This is the turning column of a wafer robot: it joins the turntable below to the plate that carries both arms. Heights are from its lower face, on the turning axis.

Below is a turntable, 120 mm across, with a 76 mm spigot and eight M4 threads on a 108 mm circle, one of them at -4.5° from the x axis. Above, at 268 mm, comes the arm plate: eight M3 screws at (±65, ±53) and (±49, ±68), and 6 mm dowels at (84, 21) and (-84, -21). Two gear units hang from that plate to 249 mm, inside a 76 mm radius.

Inside go a cable pan of 75.5 mm radius, between 103 and 135 mm, dropped in from above, and three posts within a 36 mm radius under it. Two motors hang between 137 and 219 mm, and hands must reach their plugs. Their plates, between 219 and 224 mm, reach a radius of 76 mm. An earth wire leaves near the top, at 45° from the x axis and 3 mm under the arm plate.

Up to 252 mm, nothing may pass a radius of 85 mm; up to 84 mm, where a cable chain stands beside the column, the limit is 63 mm. Load: 220 N, 40 N m of tilt, 56 N m of twist. 300 a year.

A hollow shape, wide above and narrow below, would waste most of a 20 kg billet. At 300 a year a sand casting in A356 pays, with one core that is open at both ends.

The drum has an 82 mm outer radius, 3 mm inside the limit, and its 77 mm inner radius takes the pan, and the motors' plates with 1 mm to spare. Below it the neck narrows to 45 mm, so the foot's screw heads stay in the open, and the drum's underside clears the cable chain by almost 4 mm. Walls are 5 mm for the casting's sake: 40 N m on the 90/80 mm neck gives only about 1.5 MPa.

Four windows, about 99 × 65 mm, open the drum at the motors. They taper by 2° and also give the core its side prints.

Both ends are turned. The foot gets a 76 mm bore for the spigot and a flat for the screw heads. The top gets a 156 mm mouth, 20 mm deep, for the gear units, and a flange of 93 mm radius for screws and dowels. A 3 mm hole lets the earth wire out.

The model, in build123d:

```python
"""Column. A cored sand casting, open at both ends, and turned at foot and flange."""

import math
from build123d import *

UP = (0, 0, 1)
DOWN = (0, 0, -1)
STANDING = (Align.CENTER, Align.CENTER, Align.MIN)
SIDES = (-1, 1)


def swung(x, y, angle):
    c, s = math.cos(math.radians(angle)), math.sin(math.radians(angle))
    return x * c - y * s, x * s + y * c


def bolt_circle(d, count, start=0):
    return [swung(d / 2, 0, start + 360 * k / count) for k in range(count)]


def both_sides(*points):
    return [(s * x, y) for s in SIDES for x, y in points]


def corners(x, y):
    return both_sides((x, -y), (x, y))


def level(points, z):
    return [(x, y, z) for x, y in points]


PITCH = {2.5: 0.45, 3: 0.5, 4: 0.7, 5: 0.8, 6: 1}
CLEAR = {2.5: 2.9, 3: 3.4, 4: 4.5, 5: 5.5, 6: 6.6}
EDGE = 0.5
PRESS = 0.02
TURN_HOME = -90
PLATFORM_R, TURN_SEAT, TURN_MOTOR_ANGLE = 60, 200, -72
STOP_ANGLE = TURN_MOTOR_ANGLE - TURN_HOME + 180
TABLE_T = 12
TABLE_SPIGOT = 76
FOOT_SCREWS = bolt_circle(108, 8, STOP_ANGLE + 22.5)
COLUMN_WALL, COLUMN_FOOT_T, NECK_R, NECK_TOP, DRUM_R, DRUM_FOOT, COLUMN_FLANGE_R, COLUMN_FLANGE_T = 5, 9, 45, 311, 82, 327, 93, 9
FOOT_SEAT_R, COLUMN_MOUTH = 49.5, (156, 20)  # the foot is turned for its screws' heads, and the top for the arm reducers
COLUMN_WINDOW, COLUMN_WINDOW_Z, WINDOW_DRAFT, WINDOW_CORE = (100, 66), 428, 2, (62, 90)
TOP_Z = 511
TOP_T = 12
TOP_UNDER = TOP_Z - TOP_T
COLUMN_SCREWS = corners(65, 53) + corners(49, 68)
COLUMN_DOWELS = [(s * 84, s * 21) for s in SIDES]
COLUMN_DOWEL_DEPTH = 6
EARTH_ANGLE = 45
EARTH_T = 6
TURN_REDUCER = dict(flange=95, flange_t=8, bolts=84, count=12, body=74, depth=25.5, face=19, end=31.5, bore=21, shaft=26, output=62, out_bolts=46, out_screw=4, input=34, in_bolts=27.5)
TABLE_Z = TURN_SEAT + TURN_REDUCER["face"]
COLUMN_Z = TABLE_Z + TABLE_T


def drill(d, depth, mouths, way=DOWN):
    with Locations(*[Plane(mouth, z_dir=way) for mouth in mouths]):
        Cylinder(d / 2, depth, align=STANDING, mode=Mode.SUBTRACT)


def tap(m, depth, mouths, way=DOWN):
    """A blind thread, with its core hole three pitches deeper."""
    drill(m, depth, mouths, way)
    drill(m - PITCH[m], depth + 3 * PITCH[m], mouths, way)


def bore(d, depth, mouths, way=DOWN):
    """A reamed or bored hole, with its lead-in."""
    drill(d, depth, mouths, way)
    with Locations(*[Plane(mouth, z_dir=way) for mouth in mouths]):
        Cone(d / 2 + EDGE, d / 2, EDGE, align=STANDING, mode=Mode.SUBTRACT)


def rim_edges(part, *ends):
    """The outlines of the lowest (0) and highest (-1) face."""
    faces = part.faces().filter_by(Plane.XY).sort_by(Axis.Z)
    return [edge for end in ends for edge in faces[end].outer_wire().edges()]


def outline(*points):
    """A polygon of corners (x, y) or (x, y, radius)."""
    with BuildSketch() as sketch:
        with BuildLine():
            Polyline(*[p[:2] for p in points], close=True)
        make_face()
        for x, y, radius in [p for p in points if len(p) == 3]:
            fillet(sketch.vertices().sort_by_distance((x, y, 0))[0], radius)
    return sketch.sketch


def slots(length, width, centres, angle=0):
    with BuildSketch() as sketch:
        with Locations(*centres):
            SlotOverall(length, width, rotation=angle)
    return sketch.sketch


def column_walls():
    """The faces that stay as cast, outside and inside, from the foot up: (r, z, fillet)."""
    neck, drum, flange, bore_r = NECK_TOP - COLUMN_Z, DRUM_FOOT - COLUMN_Z, TOP_UNDER - COLUMN_Z - COLUMN_FLANGE_T, NECK_R - COLUMN_WALL
    return ([(FOOT_SEAT_R, COLUMN_FOOT_T + 3), (NECK_R, COLUMN_FOOT_T + 3.5, 4), (NECK_R, neck, 12), (DRUM_R, drum, 12), (DRUM_R, flange - 1, 3), (COLUMN_FLANGE_R, flange)],
            [(TABLE_SPIGOT / 2, 2 * COLUMN_FOOT_T), (bore_r, 3 * COLUMN_FOOT_T, 20), (bore_r, neck + 3.3, 17), (DRUM_R - COLUMN_WALL, drum + 3.3, 7)])


def column_windows():
    """Four tapered plugs through the drum, which leave openings to the arm motors."""
    near, far = WINDOW_CORE
    with BuildPart() as plugs:
        for angle in range(0, 360, 90):
            extrude(Rot(0, 0, angle) * (Plane.YZ.offset(near) * slots(*COLUMN_WINDOW, [(0, COLUMN_WINDOW_Z - COLUMN_Z)], 90)), amount=far - near, taper=WINDOW_DRAFT)
    return plugs.part


top, (outside, inside) = TOP_UNDER - COLUMN_Z, column_walls()
section = outline((TABLE_SPIGOT / 2, 0), (PLATFORM_R, 0), (PLATFORM_R, COLUMN_FOOT_T), (FOOT_SEAT_R, COLUMN_FOOT_T), *outside, (COLUMN_FLANGE_R, top), (DRUM_R - COLUMN_WALL, top), *inside[::-1])
with BuildPart() as part:
    revolve(Plane.XZ * section, Axis.Z)
    chamfer(rim_edges(part, 0, -1), EDGE)
    add(column_windows(), mode=Mode.SUBTRACT)
    bore(TABLE_SPIGOT, COLUMN_FOOT_T, [(0, 0, 0)], UP)
    bore(*COLUMN_MOUTH, [(0, 0, top)])
    drill(CLEAR[4], COLUMN_FOOT_T, level(FOOT_SCREWS, 0), UP)
    tap(3, 6.5, level(COLUMN_SCREWS, top))
    bore(6 - PRESS, COLUMN_DOWEL_DEPTH, level(COLUMN_DOWELS, top))
    drill(3, COLUMN_FLANGE_R, [(0, 0, top - EARTH_T / 2)], (*swung(1, 0, EARTH_ANGLE), 0))  # for the earth core

result = part.part
```
